- The lower side skin of a robot cart. It closes the pedestal and the lower cabinet, and frames three doors.
- Datum: lower front corner; u runs rearward, v up. The floor is at v 0, the deck's top at 584, the front panel's seam at u 0, the rear end at 1,718.
- Inside, 40 mm uprights are centred on u 863 and 1,695, a bulkhead stands at 883, and a shelf lies at v 524 to 527.
- Front door: u 3 to 755, v 163 to 549, set into the wall with a 3 mm gap.
- Vented door, outside the wall: v 40 to 510, rear edge u 1,626. Its front edge leans back 8.5° from u 957. A catch's lug reaches in, 3 to 6 mm above it.
- Control door: starts at v 540, same lean, hinged at the same rear edge. Its 14 mm seal bears on this wall, 3 mm from the opening.
- M6 screws for an outer panel at (900, 89) and (1,658, 89).
- 40 a year, indoors, metal dust.

Floor, deck, uprights and shelf hold this skin, so it needs no bends of its own. It is one flat blank of 2 mm DC01, laser cut, welded in and powder coated with the frame.

Most of the shape is openings. The front door reaches to within 3 mm of the seam, so its cut-out runs out through the front edge. It leaves a strip 160 mm high below and one 32 mm high above.

Behind the vented door the opening is 10 mm larger than the door all round. The catch's lug thus passes the edge with 4 mm to spare, and 4 mm of sheet still remain below the shelf.

The control door needs the opposite: sheet behind its edge for the seal. The opening there stays 22 mm inside the door, and 45 mm along the hinges. Only its lowest 22 mm fall in this wall, as a notch in the top edge. Two 6.6 mm holes take the outer panel's screws.

The model, in build123d:

```python
"""Near wall. x runs rearward and z up; the lower front corner, u 0 and v 0, lies at x -783, z 261, and the outer face on y 0."""

import math
from collections import namedtuple
from functools import cache, wraps
from build123d import *

SHEET = "steel DC01"
BLACK = "#333234 paint"
CLEARANCE = {3: 3.4, 4: 4.5, 5: 5.5, 6: 6.6, 8: 9, 10: 11, 12: 13.5, 16: 17.5}
COUNTERBORE = {4: 7.5, 5: 9.5, 6: 11, 8: 14.5, 10: 17.5}
FRAME_Z = 188
RAIL_H = 70
FLOOR_T = 3
FLOOR_Z = FRAME_Z + RAIL_H + FLOOR_T
SKIN = 2
SIDE_Y = 568
DECK_Z = 845
WALL_X, REAR_X, ROOF_Z, HOOD_R, SEAM_X = 17, 935, 1395, 45, -783
BATTEN = 20
FACE_Y = SIDE_Y + BATTEN + SKIN
SLOPE = 8.5
DOOR_GAP = 3
DOOR_X = 168
DOOR_REAR_X = 843
PIVOT_IN = 11
REBATE = 22
HINGE_REBATE = 45


def sloped(x, z):
    """The point at height z on the sloping edge that leaves the floor at x."""
    return (x + (z - FLOOR_Z) * math.tan(math.radians(SLOPE)), z)


Door = namedtuple("Door", "outline face_y hinge_x catch_x handle lean earth")
BLACK_DOOR = Door([(SEAM_X + DOOR_GAP, 424), (-28, 424), (-28, 810), (SEAM_X + DOOR_GAP, 810)], -SIDE_Y, SEAM_X + DOOR_GAP + PIVOT_IN, -110, (-72, 613), 0, (-690, 470))
VENT_DOOR = Door([sloped(DOOR_X, 301), (DOOR_REAR_X, 301), (DOOR_REAR_X, 771), sloped(DOOR_X, 771)], -FACE_Y, DOOR_REAR_X - PIVOT_IN, 310, (240, 532), 6, (770, 730))
CONTROL_DOOR = Door([sloped(DOOR_X, 801), (DOOR_REAR_X, 801), (DOOR_REAR_X, 1339), sloped(DOOR_X, 1339)], -FACE_Y, DOOR_REAR_X - PIVOT_IN, 400, (316, 1066), 6, (770, 890))
SURROUND_STUDS = [(875, 350), (875, 1300), sloped(104, 350), sloped(104, 1300)]
WAY = {"+X": Vector(1, 0, 0), "-X": Vector(-1, 0, 0), "+Y": Vector(0, 1, 0), "-Y": Vector(0, -1, 0), "+Z": Vector(0, 0, 1), "-Z": Vector(0, 0, -1)}
CENTRE = [(0, 0)]


def across(axis, at):
    return {"X": Plane.YZ.offset(at), "Y": Plane.XZ.offset(-at), "Z": Plane.XY.offset(at)}[axis]


def rect(u0, u1, v0, v1, r=0):
    return boxes(abs(u1 - u0), abs(v1 - v0), [((u0 + u1) / 2, (v0 + v1) / 2)], r)


def boxes(w, h, at=CENTRE, r=0, turn=0):
    with BuildSketch() as s:
        with Locations(*at):
            RectangleRounded(w, h, r, rotation=turn) if r else Rectangle(w, h, rotation=turn)
    return s.sketch


def discs(d, at=CENTRE):
    with BuildSketch() as s:
        with Locations(*at):
            Circle(d / 2)
    return s.sketch


def figure(points):
    """A polygon of (u, v) or (u, v, corner radius)."""
    if sum(a[0] * b[1] - a[1] * b[0] for a, b in zip(points, [*points[1:], points[0]])) < 0:
        points = points[::-1]
    with BuildSketch() as s:
        Polygon(*[p[:2] for p in points], align=None)
        for u, v, r in (p for p in points if len(p) > 2):
            fillet(s.vertices().sort_by_distance((u, v, 0))[0], r)
    return s.sketch


def pad(axis, a, b, sketch, mode=Mode.ADD):
    extrude(across(axis, min(a, b)) * sketch, amount=abs(b - a), dir=WAY["+" + axis], mode=mode)


def pocket(axis, a, b, sketch):
    pad(axis, a, b, sketch, Mode.SUBTRACT)


def drill(axis, a, b, d, at=CENTRE):
    pocket(axis, a, b, discs(d, at))


def clear(axis, head, far, m, at, sunk=False):
    """Clearance holes for screws whose heads lie on the side of head, with counterbores if sunk."""
    drill(axis, head, far, CLEARANCE[m], at)
    if sunk:
        drill(axis, head, head + math.copysign(m + 0.5, far - head), COUNTERBORE[m], at)


def shifted(outline, by):
    """The corners of an anticlockwise outline whose edges have moved outward, each by its own amount."""
    by = by if isinstance(by, list) else [by] * len(outline)
    lines = []
    for a, b, d in zip(outline, [*outline[1:], outline[0]], by):
        nu, nv = (b[1] - a[1]) / math.dist(a, b), (a[0] - b[0]) / math.dist(a, b)
        lines.append((nu, nv, nu * a[0] + nv * a[1] + d))
    return [((c * e - b * f) / (a * e - b * d), (a * f - c * d) / (a * e - b * d)) for (a, b, c), (d, e, f) in zip([lines[-1], *lines], lines)]


def door_opening(door, by=0):
    """The opening behind a sealed door, grown all round; the rebate is wider along the hinge."""
    hinge_edge = 3 if door.hinge_x < door.catch_x else 1
    return figure([(*c, 10 + by) for c in shifted(door.outline, [by - (HINGE_REBATE if k == hinge_edge else REBATE) for k in range(4)])])


PIECES = {}


def listed(name, part, **facts):
    PIECES[name], part.label = facts, name
    return part


def piece(**facts):
    """Enters what a make_ function builds in the list of pieces, under the function's name."""
    def enter(make):
        folder = make.__name__[5:]
        own = facts if "bought" in facts else {"folder": folder, **facts}
        return cache(wraps(make)(lambda: listed(folder.replace("_", " ").capitalize(), make(), **own)))
    return enter


def side_wall():
    pad("Y", 0, SKIN, figure([(SEAM_X, FLOOR_Z), (REAR_X, FLOOR_Z), (REAR_X, ROOF_Z), (WALL_X, ROOF_Z, HOOD_R), (WALL_X, DECK_Z), (SEAM_X, DECK_Z)]))
    clear("Y", 0, SKIN, 6, SURROUND_STUDS)


def near_wall(low, high):
    side_wall()
    pad("Y", 0, SKIN, rect(SEAM_X, REAR_X, low, high), Mode.INTERSECT)
    pocket("Y", 0, SKIN, figure([(*c, 10) for c in shifted(VENT_DOOR.outline, 10)]))
    pocket("Y", 0, SKIN, door_opening(CONTROL_DOOR))  # the door's seal bears on the wall round it


@piece(material=SHEET, finish=BLACK)
def make_near_wall():
    with BuildPart() as p:
        near_wall(FLOOR_Z, DECK_Z)
        pocket("Y", 0, SKIN, figure(shifted(BLACK_DOOR.outline, DOOR_GAP)))
    return p.part


result = make_near_wall()
```
